Design the core of a flooded thruster motor for sea water: it carries everything else in the pod. Take x along the shaft; the hull is below.

- Ball bearing 8 x 16 x 5 at x = 45 to 50, pushed forward with up to 78 N. A 12 mm clip, 0.7 thick, turns just ahead of it. The outer ring's face starts at 13.2 diameter.
- Plain bush, 10 outside, x = 110 to 119, its flange ahead.
- Stator, 14 bore, x = 92 to 118, reacting 1.1 N m. Its windings start at x = 88.5, outside 19 diameter.
- Can, 41 bore and 48 outside, from x = 77; two M3 screws at x = 81.5, 115° either side of the top.
- Duct: face at x = 48, 36 across, 19 bore, four M3 at 45° on a 26 circle.
- Foot: level face 17 below the axis, M4 at x = 55 and 65.
- Three leads leave downward, x = 80 to 89, 9 wide overall.

1,600 a year.

Bearing and bush must share one axis, so a single turned piece holds both, with the two seats cut in one chucking. Aluminium 6061-T6 turns fast and carries the stator's heat to the water; black anodising protects it from salt.

The 16 mm seat ends in a shoulder that narrows to 14 mm. It backs the outer ring, and the clip turns in the 14 mm room with 1 mm to spare all round. Ahead of that a 10 mm bore runs through to the bush.

The stator is bonded on a tube of 14 mm with a 2 mm wall. The glue sees 1.1 N m / (2π x 7² x 26 mm³), or 0.14 MPa. A step of 18 mm diameter stops the stator at x = 92 and stays inside the windings.

Outside, a cone widens from 36 to 48 mm to meet duct and can. A flat is milled for the foot, and a 10 mm slot lets the leads out.

The model, in CadQuery:

```python
"""Stator base."""

import math

import cadquery as cq

FOOT_SCREWS, FOOT_FLAT, FLAT_END = (55, 65), 17, 77.5  # the foot is screwed to a flat under the stator base
POD_R = 24
CAN_X = (77, 122)
CAN_BORE = 41
CAN_SCREW_X = 81.5
CAN_SCREW_ANGLES = (-115, 115)
BASE_X, BASE_AFT_R, BASE_CONE_END, PILOT_D, PILOT_L = 48, 18, 74, 19, 3
SPIGOT_END, STATOR_X, TUBE_END, TUBE_D, BUSH_D, BUSH_CHAMFER = 85, (92, 118), 119, 14, 10, 0.4
BEARING_D = 16
BEARING_L = 5
CLIP_ROOM = (14, 1.5)
LEAD_X = 84
LEAD_SLOT = 10
LEAD_FLOOR = 10
HUB_SCREW_R = 13
HUB_HOLES = [(HUB_SCREW_R * math.cos(math.radians(a)), HUB_SCREW_R * math.sin(math.radians(a))) for a in (45, 135, 225, 315)]
BASE_START = BASE_X - PILOT_L
BEARING_END = BASE_START + BEARING_L
BEARING_SEAT = [(BASE_START, BEARING_D / 2 + 0.3), (BASE_START + 0.3, BEARING_D / 2), (BEARING_END, BEARING_D / 2), (BEARING_END, CLIP_ROOM[0] / 2), (BEARING_END + CLIP_ROOM[1], CLIP_ROOM[0] / 2), (BEARING_END + CLIP_ROOM[1], BUSH_D / 2)]
BASE_AFT = [(BASE_START, PILOT_D / 2 - 0.55), (BASE_START + 0.5, PILOT_D / 2 - 0.05), (BASE_X, PILOT_D / 2 - 0.05), (BASE_X, BASE_AFT_R), (BASE_CONE_END, POD_R)]
BASE_FRONT = [
    (CAN_X[0] - 0.3, POD_R), (CAN_X[0], POD_R - 0.3), (CAN_X[0], CAN_BORE / 2 - 0.03), (SPIGOT_END - 0.5, CAN_BORE / 2 - 0.03), (SPIGOT_END, CAN_BORE / 2 - 0.53),
    (SPIGOT_END, TUBE_D / 2 + 2), (STATOR_X[0], TUBE_D / 2 + 2), (STATOR_X[0], TUBE_D / 2 - 0.03), (TUBE_END - 0.5, TUBE_D / 2 - 0.03), (TUBE_END, TUBE_D / 2 - 0.53),
]  # fmt: skip


def round_pod(angle, x, radius):
    """A place on the pod at that angle from the top, looking outward."""
    return cq.Location((0, 0, 0), (1, 0, 0), angle) * cq.Location((x, 0, radius))


def tapped(d, pitch, thread, drilled):
    """A blind tapped hole below z = 0: the thread at its major diameter, then the drill and its point."""
    core = (d - pitch) / 2
    return (
        cq.Workplane("XZ")
        .polyline([(0, 1), (d / 2, 1), (d / 2, -thread), (core, -thread), (core, -drilled), (0, -drilled - 0.6 * core)])
        .close()
        .revolve(360, (0, 0), (0, 1))
        .val()
    )


M3_DEPTHS, M4_DEPTHS = (8, 9.5), (8.2, 9.6)  # thread and drill

m3, m4 = tapped(3, 0.5, *M3_DEPTHS), tapped(4, 0.7, *M4_DEPTHS)
base = (
    cq.Workplane("XY")
    .polyline([*BEARING_SEAT[::-1], *BASE_AFT, *BASE_FRONT, (TUBE_END, BUSH_D / 2 + BUSH_CHAMFER), (TUBE_END - BUSH_CHAMFER, BUSH_D / 2)])
    .close()
    .revolve(360, (0, 0), (1, 0))
)
foot_room = cq.Workplane("XY").box(40, 2 * POD_R, 10).translate((FLAT_END - 20, 0, -FOOT_FLAT - 5))
lead_slot = (
    cq.Workplane("XY", origin=(LEAD_X + 4, 0, -LEAD_FLOOR))
    .slot2D(8 + LEAD_SLOT, LEAD_SLOT)
    .extrude(-POD_R)
)
base = base.cut(foot_room).cut(lead_slot)

for x in FOOT_SCREWS:
    base = base.cut(cq.Workplane(obj=m4.moved(round_pod(180, x, FOOT_FLAT))))
for y, z in HUB_HOLES:
    base = base.cut(cq.Workplane(obj=m3.moved(cq.Location((BASE_X, y, z), (0, 1, 0), -90))))
for angle in CAN_SCREW_ANGLES:
    base = base.cut(cq.Workplane(obj=m3.moved(round_pod(angle, CAN_SCREW_X, CAN_BORE / 2))))

result = base
```
